The two side plates of a robot's flipper stand 48 mm apart, and spacers must hold them there while also carrying plastic sliders that back the track. Countersunk M3 x 20 screws come through the plates, one 12 mm and the other 10 mm thick, into each end. The sliders have round bores of 10.1 and 10.6 mm, and on the edge of a stair one spacer may take 210 N, spread over its length. Eight go into each robot, 800 a year, for outdoor use.

This is a plain round post: 10 mm bar of 6061, turned to 48 mm with square ends, since its length sets the distance of the plates. It is anodised against the weather.

The 10 mm diameter fits the sliders' bores and is stiffer than the load needs. 210 N spread over 48 mm bends it with 210 × 48 / 8 = 1260 N mm, or 13 MPa.

Each end is tapped M3. The screw reaches 8 mm in through the thicker plate and 10 mm through the thinner one, so I thread both ends 11 mm deep and the post fits either way round. The wall round the thread is 3.5 mm. A 0.5 mm chamfer at both ends helps the slider on and keeps burrs off the plates.

The model, in OpenSCAD:

```openscad
// Arm post.

$fn = 96;
eps = 0.01;

RIGHT = -1;  // along the robot's y, which points to the left; the post is drawn along z
LEFT = 1;
SIDES = [RIGHT, LEFT];
OUTER_ARM_Y = 281;
INNER_ARM_Y = 233;
ARM_INSIDE = OUTER_ARM_Y - INNER_ARM_Y;
POST_D = 10;
THREAD_PITCH = [[3, 0.5], [4, 0.7], [5, 0.8], [6, 1], [8, 1.25]];
TAP_DRILL = [[3, 2.5], [4, 3.3], [5, 4.2], [6, 5], [8, 6.8]];
LEAD_IN = 0.5;


// A blind thread, with the tap drill's hole and point below it.
module tapped(d, depth) {
    core = lookup(d, TAP_DRILL) / 2;
    bottom = depth + 3 * lookup(d, THREAD_PITCH);
    rotate_extrude()
        polygon([
            [0, eps], [d / 2, eps], [d / 2, -depth], [core, -depth],
            [core, -bottom], [0, -bottom - 0.6 * core]
        ]);
}


// A cylinder centred on the origin, with both end edges chamfered.
module chamfered_rod(d, h, c) {
    r = d / 2;
    rotate_extrude()
        polygon([
            [0, -h / 2], [r - c, -h / 2], [r, -h / 2 + c],
            [r, h / 2 - c], [r - c, h / 2], [0, h / 2]
        ]);
}


difference() {
    chamfered_rod(POST_D, ARM_INSIDE, LEAD_IN);
    for (s = SIDES)
        translate([0, 0, s * ARM_INSIDE / 2])
            rotate([s > 0 ? 0 : 180, 0, 0])
                tapped(3, 11);
}
```
